The forearm of an exhibit robot swings on a short root that passes between two bearing plates, 22 mm apart. It turns with a 10 mm steel shaft, which runs in bearings whose inner rings end level with the plates. On the other side, 41 mm from the shaft's axis, it carries a 4 mm disc with two 4.5 mm holes, 7 mm above and below its centre line in the plane of the swing. At the lowest position a 12 mm rubber stop lies with its centre 18.8 mm below that line and mustn't be touched yet. Someone may push on the hand, 312 mm from the axis, with 50 N in the plane of the swing or along the shaft. Twelve a year, indoors.

The push gives 50 × 0.312 = 15.6 N m at the shaft, in both planes. A block cut from 12 mm 6061-T6 plate takes it and adds little to the swinging weight.

It is 24 mm wide, which keeps 0.8 mm from the rubber at the lowest position. The weakest section is at the 10 mm bore, where a cross hole is drilled as well. For the sideways push it has a modulus of about 324 mm³, so the stress is 48 MPa.

A 4 mm spring pin through the full width locks it to the shaft. At 12 mm thick, it leaves 5 mm on each side for a spacer ring against the bearing.

Two M4 threads in the end hold the disc. Sideways, they work only 6 mm from the edge: 50 × 0.271 / 0.006 is 2.3 kN, or 1.1 kN each. So the screws reach 8 mm into them, twice their diameter.

The part in CadQuery (millimetres):

```python
"""Tongue."""

import cadquery as cq

LEAD_IN = 0.6
BEARING = (10, 22, 6)
CROSS_PIN = 4
TONGUE_T, TONGUE_R, TONGUE_END, TONGUE_SCREWS, TONGUE_TAP = 12, 12, 41, (-7, 7), 12

# X runs up the forearm and Y down from it.
tongue = (
    cq.Workplane("XY")
    .moveTo(0, -TONGUE_R)
    .lineTo(TONGUE_END, -TONGUE_R)
    .lineTo(TONGUE_END, TONGUE_R)
    .lineTo(0, TONGUE_R)
    .threePointArc((-TONGUE_R, 0), (0, -TONGUE_R))
    .close()
    .extrude(TONGUE_T / 2, both=True)
)

# The cut for the shaft, with a lead-in on the upper face.
tongue = (
    tongue.faces(">Z")
    .workplane(origin=(0, 0, 0))
    .cskHole(BEARING[0], BEARING[0] + 2 * LEAD_IN, 90)
)

tongue = tongue.cut(cq.Workplane("XZ").circle(CROSS_PIN / 2).extrude(TONGUE_END, both=True))

tongue = (
    tongue.faces(">X")
    .workplane(origin=(0, 0, 0))
    .pushPoints([(y, 0) for y in TONGUE_SCREWS])
    .hole(4, TONGUE_TAP)
)

result = tongue
```
